- Four of these line the bay of a battery pack in a crawler's track pod, two below and two above. All are the same piece.
- The pack (27 kg, 196 mm high) slides in by hand from outside. Its bearing ribs are 20 mm wide, and its leading edges have 6 mm chamfers.
- Datum: the pod's mid-plane, outward positive. Height is from the metal seats; upper and lower seats are 208 mm apart.
- Seats, 20 mm wide: one from -84 to 84 mm with M4 threads at -40 and 50, and one from 122 to 158 mm with an M4 thread at 133.
- A plate stands at -84 mm; a cover closes the bay at 158 mm.
- The pack must stop with its inner face at -65 mm. Rubber buffers then hold it there.
- Wet sand and salt, no lubricant.
- 96 a year.

Metal on metal would seize with sand and salt, so the pack slides on HDPE. Two thicknesses of 5 mm beside the 196 mm pack fill 206 of the 208 mm, which leaves 2 mm of play for grit. The pressure is tiny: 27 kg on two strips 20 mm wide and about 200 mm long is 0.03 MPa.

One profile does three jobs.
- At the mouth a 14 mm ramp rises from 1.5 to 5 mm and lifts the pack in.
- A level way carries it.
- At -65 mm a step 16 mm high stops it. The step's root has a 4.5 mm radius, which the pack's 6 mm chamfer clears.

The strip runs from -83.5 to 157.5 mm, 0.5 mm short of plate and cover.

The profile is routed on its side from 20 mm plate, so ramp and stop need no second piece. Three countersunk M4 screws hold it, with their heads 1 mm below the sliding face.

The model, in build123d:

```python
"""Battery runner."""

from collections import namedtuple
from functools import cache
from build123d import *

PLATE_U = 84
PLATE_T = 8
PLATE_OUT = PLATE_U + PLATE_T
RAIL_T = 30
PANEL_RAIL_T = 36
PANEL_U = PLATE_OUT + RAIL_T + PANEL_RAIL_T
CASE_H = 102
BUFFER_H = 20
BUFFER_SQUEEZE = 1
BATTERY_U = PANEL_U - BUFFER_H + BUFFER_SQUEEZE
RUNNER_B, RUNNER_T, RUNNER_RAMP, RUNNER_STOP, RUNNER_SCREW_US, SILL_SCREW_U = 20, 5, 14, 16, (-40, 50), 133
AFT = (0, -1, 0)
CLEARANCE = {3: 3.4, 4: 4.5, 5: 5.5, 6: 6.6, 8: 9}
Bore = namedtuple("Bore", "at along d depth through thread sink cone reamed", defaults=(None, None, None, False))


def plain(points, along, d, depth, sink=None, cone=None):
    """Through holes; sink is a counterbore's diameter and depth, cone a countersink's diameter."""
    return tuple(Bore(tuple(p), along, d, depth, True, None, sink, cone) for p in points)


def drill(holes):
    """Cuts the holes into the part that is being built."""
    tools = []
    for hole in holes:
        mouth = Plane(hole.at, z_dir=hole.along)
        tool = Solid.make_cylinder(hole.d / 2, hole.depth, mouth)
        if not hole.through:
            tool += Solid.make_cone(hole.d / 2, 0, 0.3 * hole.d, mouth.offset(hole.depth))
        for wider in filter(None, (hole.thread, hole.sink)):
            tool += Solid.make_cylinder(wider[0] / 2, wider[-1], mouth)
        if hole.cone:
            tool += Solid.make_cone(hole.cone / 2, hole.d / 2, (hole.cone - hole.d) / 2, mouth)
        tools.append(tool)
    if tools:
        add(tools, mode=Mode.SUBTRACT)


RUNNER_CONE = 11
BATTERY_RUNNER_HOLES = plain([(u, RUNNER_T, 0) for u in (*RUNNER_SCREW_US, SILL_SCREW_U)], AFT, CLEARANCE[4], RUNNER_T, cone=RUNNER_CONE)


@cache
def make_battery_runner(holes=BATTERY_RUNNER_HOLES):
    """X runs outward from the pod's mid-plane, Y away from the seat: a ramp at the bay's mouth, one level way, and the step that stops the pack."""
    back, stop, mouth = 0.5 - PLATE_U, BATTERY_U - 2 * CASE_H, PANEL_U - 0.5
    with BuildPart() as runner:
        with BuildSketch() as outline:
            top = RUNNER_T + RUNNER_STOP
            Polygon((back, 0), (mouth, 0), (mouth, 1.5), (mouth - RUNNER_RAMP, RUNNER_T), (stop, RUNNER_T), (stop, top), (back, top), align=None)
            fillet(outline.vertices().sort_by_distance((stop, RUNNER_T))[0], 4.5)
        extrude(amount=RUNNER_B / 2, both=True)
        drill(holes)
    return runner.part


result = make_battery_runner()
```
